People stop a waiter robot by slapping a red button on top of its mast, and this panel carries that button. It closes a box 108 x 44 mm with 5 mm corner radii and 2.5 mm walls. Screws of 2.9 mm go into the box's corners, 98 x 34 mm apart. From the panel's centre: the stop button sits in the middle, with an M22 neck 14 mm long and a nut 4 mm high. Two push buttons sit 35 mm to the left and right, with M16 necks 12 mm long and nuts 3 mm high. A slap may reach 200 N. Wet hands and cleaning cloths touch it daily. Five a year.

The slap decides the thickness. The panel spans 39 mm between the box's long walls, so 200 N in the middle gives at most 200 x 39 / 4 = 1,950 N mm. The two strips between the stop button's hole and the push buttons' holes carry nearly all of it, and are 31 mm wide together; the panel beyond the push buttons lies too far out to help. At 5 mm thick that is 1,950 / (31 x 5² / 6) = 15 MPa, a third of what PETG bears. At half the thickness it would be 60 MPa, more than PETG bears.

Five millimetres also suit the buttons: with their nuts they use 9 of 14 mm and 8 of 12 mm of neck.

It is printed flat and solid, so the layers lie in the plane that bends. The holes are 22.5 mm for the stop button, 16.4 mm for the push buttons and 3.4 mm for the corner screws. The outline matches the box, and a 0.8 mm chamfer takes the sharp edge off for hands and cloths.

CAD program (CadQuery, mm):

```python
"""Stop lid."""

import cadquery as cq

CLEAR = {2.5: 2.8, 3: 3.4, 4: 4.5, 5: 5.5, 6: 6.6}
HOUSING = (108, 44, 52)
LID_T = 5
LID_HOLES = (98, 34)
STOP_HOLE = 22.5
BUTTON_X = 35
BUTTON_D = 16

lid = (
    cq.Workplane("XY")
    .box(*HOUSING[:2], LID_T, centered=(True, True, False))
    .edges("|Z")
    .fillet(5)
    .faces(">Z")
    .edges()
    .chamfer(0.8)
    .faces(">Z")
    .workplane(origin=(0, 0, LID_T))
    .hole(STOP_HOLE)
    .rarray(2 * BUTTON_X, 1, 2, 1)
    .hole(BUTTON_D + 2 * 0.2)
    .rarray(*LID_HOLES, 2, 2)
    .hole(CLEAR[3])
)

result = lid
```
